When power fails, a 6 mm steel pin springs out of a small solenoid and drops between the arms of a star wheel on a motor's shaft. The solenoid can't take side load; this part must. One design serves three motor sizes.

The pin's axis is x = y = 0, +x points away from the shaft, and z = 0 is the motor's rim. The part stands on a face at z = 4. The star turns at z = 8.5 to 10.5, and its arms reach out to x = 3. The solenoid sits on the part at z = 20; the pin's tip rests at z = 11.5 and drops 4 mm. Two M3 screws come through the solenoid's foot at x = 8.5, y = ±7 and go on into the motor.

On the smallest motor the pin is 19.5 mm from the shaft's axis. A clutch of 13 mm radius turns beside it, and the motor must pass a 68 mm opening with the brake on. The largest star strikes with 112 N. 120 a year.

The pin is struck sideways at z = 9.5, so its support should begin just above the star. I shape the part as a block with an overhanging nose: the foot stands beside the star, and the nose reaches over it with 1 mm of air. The reamed 6 mm hole holds the pin over 8.5 mm, and the blow lands only 2 mm below it.

C45, because pin and hole hammer on each other and aluminium would wear oval. It is sawn from bright bar, and one milled step makes the nose.

The smallest motor sets the outline. The nose ends 5.5 mm in front of the pin, which leaves 1 mm to the clutch. The back ends at 12.5 mm with 21 mm of width, so its corners lie 33.7 mm from the axis and just pass the 34 mm opening.

Two 3.4 mm holes let the solenoid's screws clamp everything at once.

CAD program (build123d, mm):

```python
"""Brake pin guide. Reaches over the star, and takes the pin's side load off the solenoid. The pin is on Z, and +X points away from the rotor."""

from build123d import *

CLEAR = {3: 3.4, 4: 4.5, 5: 5.5, 6: 6.6, 8: 9.0, 10: 11.0}  # ISO 273, medium
SHIELD_T = 4
CLUTCH_Z = 6
CLUTCH_PLATE_T = 1.5
LINING_T = 1
STAR_T = 2
STAR_Z = CLUTCH_Z + CLUTCH_PLATE_T + LINING_T
PIN_D = 6
JAW_Z = STAR_Z + STAR_T + 1
GUIDE_TOP = 20
GUIDE_X = (-5.5, 4.5, 12.5)
GUIDE_W = 21
DOWN = (Align.CENTER, Align.CENTER, Align.MAX)


def block(length, width, z0, z1, at=(0, 0), radius=0, mode=Mode.ADD):
    with BuildSketch(Plane.XY.offset(z0), mode=Mode.PRIVATE) as sketch:
        with Locations(at):
            RectangleRounded(length, width, radius) if radius else Rectangle(length, width)
    extrude(Plane.XY.offset(z0) * sketch.sketch_local, z1 - z0, mode=mode)


def drill(places, d, depth, above=0):
    """Holes that go down from each place."""
    with Locations(*[at * Pos(0, 0, above) for at in places]):
        Cylinder(d / 2, depth + above, align=DOWN, mode=Mode.SUBTRACT)


def guide_screws(z):
    return [Pos(sum(GUIDE_X[1:]) / 2, y, z) for y in (-7, 7)]


def guide_block(z0, z1):
    block(GUIDE_X[2] - GUIDE_X[0], GUIDE_W, z0, z1, ((GUIDE_X[0] + GUIDE_X[2]) / 2, 0))


with BuildPart() as part:
    guide_block(SHIELD_T, GUIDE_TOP)
    block(GUIDE_X[1] - GUIDE_X[0], GUIDE_W, SHIELD_T, JAW_Z, (sum(GUIDE_X[:2]) / 2, 0), mode=Mode.SUBTRACT)
    drill([Pos(0, 0, GUIDE_TOP)], PIN_D, GUIDE_TOP)
    drill(guide_screws(GUIDE_TOP), CLEAR[3], GUIDE_TOP)

result = part.part
```
